This part frames the mouth of a 1,200 °C muffle and carries the muffle's front end. Origin: bench, middle of the furnace's front; y back, z up, mm. Its front face lies at y 65.

A fibre collar, 260 × 196, passes through it, centred at z 281, with a shoulder behind. Casing flanges behind and jambs in front join it at x ±171, z 191, 281 and 371. It stands on two 4 mm cheeks, x 122 to 126 on each side, at z 125. Their flanges lie in front, with fixings at x ±103, z 136 and 148, reached only from the front. The top cover hooks in with two tongues, 24 × 1, at x ±100, z 410; its underside is at z 429 and must stay cool. The side panels' top lips, x ±155, pass over at z 413.

It bears up to 130 N of weight, and each cheek can pull forward with 100 N. The edge at the collar gets far hotter than the rim. Yearly need: 1,000.

Uneven heat is the main problem. For every 100 K that the inner edge is hotter than the rim, its 261 mm want to grow by 261 × 17e-6 × 100 = 0.44 mm, and a closed edge would buckle. Twelve slits, three on each side of the opening, cut that edge into short lengths that can grow into the gaps. Each is 1.5 mm wide and 11.5 mm deep.

The frame is 1 mm stainless 304, laser-cut and bent once. The opening leaves 0.5 mm round the collar and holds back its shoulder. A narrower foot reaches down to the cheeks. There 65 N rests on 4 × 1 mm of edge, or 16 MPa. Two M4 clinch nuts at each cheek share the forward pull and need no access from behind.

A 15 mm lip stiffens the top edge and stays 2 mm below the cover, so that it passes on no heat by touch. The sides end at z 412, 1 mm under the passing lips.

CAD program (build123d, mm):

```python
"""Front frame."""

from build123d import *

WIDTH = 385
HEIGHT = 430
SKIN = 1
PLATE = 4
POST_W = 38
LIP = 17
SIDE_X = WIDTH / 2
POST_X = SIDE_X - POST_W
OPEN_X = POST_X - 0.5
COVER_LIP = 20
FRAME_Y = 65
FLANGE_X = 180
LEDGE_Z = 125  # where the front frame stands on the cheeks
TONGUE_W = 24
TONGUE_PITCH = 200
RIVET_HOLE = 4.1
CLINCH = {4: (5.4, 7.9), 5: (6.4, 8.7)}  # shank and body of the M4 and M5 clinch nuts
MID_Z = 281
COLLAR_W = 260
COLLAR_H = 196
SLIT_W, SLIT_L, SLIT_PITCH_X, SLIT_PITCH_Z = 1.5, 12, 69, 48
CASE_Y = FRAME_Y + SKIN
CHEEK_X = 122
FRONT = (0, -1, 0)
BOTH = (-1, 1)


def seats(points, way):
    """Places for fasteners and fittings: z points along way, out of the work."""
    return [Plane(p, x_dir=(0, 1, 0) if way[0] else (1, 0, 0), z_dir=way).location for p in points]


CASE_ROWS = [(s * (FLANGE_X - 9), MID_Z + z) for s in BOTH for z in (-90, 0, 90)]
FRAME_RIVETS = seats([(x, FRAME_Y - SKIN, z) for x, z in CASE_ROWS], FRONT)
FRAME_SCREWS = seats([(s * (CHEEK_X - 19), FRAME_Y - PLATE, z) for s in BOTH for z in (136, 148)], FRONT)


def block(x, y, z, mode=Mode.ADD):
    """A box between the limits x, y and z, in the part being built."""
    with Locations((min(x), min(y), min(z))):
        Box(abs(x[1] - x[0]), abs(y[1] - y[0]), abs(z[1] - z[0]), align=Align.MIN, mode=mode)


def holes(places, d, reach=7):
    with Locations(*places):
        Cylinder(d / 2, 2 * reach, mode=Mode.SUBTRACT)


def prism(plane, corners, start, end, rounds=()):
    """A polygon drawn out along the plane's axis; rounds pairs corners with their radii."""
    way = sum(plane.z_dir)
    with BuildPart() as solid:
        with BuildSketch(plane.offset(way * start)) as outline:
            Polygon(*corners, align=None)
            for corner, radius in rounds:
                fillet(outline.vertices().sort_by_distance(corner)[0], radius)
        extrude(amount=end - start, dir=plane.z_dir * way)
    return solid.part


def folded(plane, corners, start, end, t=SKIN, r=None):
    """Bent sheet: the corners trace one face, and the metal lies on their left."""
    face = [Vector(corner) for corner in corners]
    lefts = [Vector(a.Y - b.Y, b.X - a.X).normalized() for a, b in zip(face, face[1:])]
    back = [p + (a + b) * (t / (1 + a.dot(b))) for p, a, b in zip(face, [lefts[0], *lefts], [*lefts, lefts[-1]])]
    rounds = []
    for p, q, a, b in zip(face[1:], back[1:], lefts, lefts[1:]):
        outside, inside = (p, q) if a.cross(b).Z > 0 else (q, p)
        rounds += [(outside, (r or t) + t), (inside, r or t)]
    return prism(plane, [*face, *back[::-1]], start, end, rounds)


top = HEIGHT - 3 * SKIN  # an air gap keeps its heat from the cover
with BuildPart() as frame:
    add(folded(Plane.YZ, [(FRAME_Y + 15, top), (FRAME_Y, top), (FRAME_Y, 400)], 3 - OPEN_X, OPEN_X - 3))
    block((-FLANGE_X, FLANGE_X), (FRAME_Y, CASE_Y), (145, HEIGHT - LIP - 1))
    block((-CHEEK_X - PLATE, CHEEK_X + PLATE), (FRAME_Y, CASE_Y), (LEDGE_Z, 145))
    with BuildSketch(Plane.XZ.offset(-FRAME_Y)):
        with Locations((0, MID_Z)):
            Rectangle(COLLAR_W + 1, COLLAR_H + 1)
            with GridLocations(SLIT_PITCH_X, 0, 3, 1):  # expansion slits
                SlotOverall(COLLAR_H + 2 * SLIT_L, SLIT_W, rotation=90)
            with GridLocations(0, SLIT_PITCH_Z, 1, 3):
                SlotOverall(COLLAR_W + 2 * SLIT_L, SLIT_W)
        with Locations([(s * TONGUE_PITCH / 2, HEIGHT - COVER_LIP + SKIN) for s in BOTH]):
            Rectangle(TONGUE_W + 2, 2 * SKIN)
    extrude(amount=-SKIN, mode=Mode.SUBTRACT)
    holes(FRAME_RIVETS, RIVET_HOLE)
    holes(FRAME_SCREWS, CLINCH[4][0])

result = frame.part
```
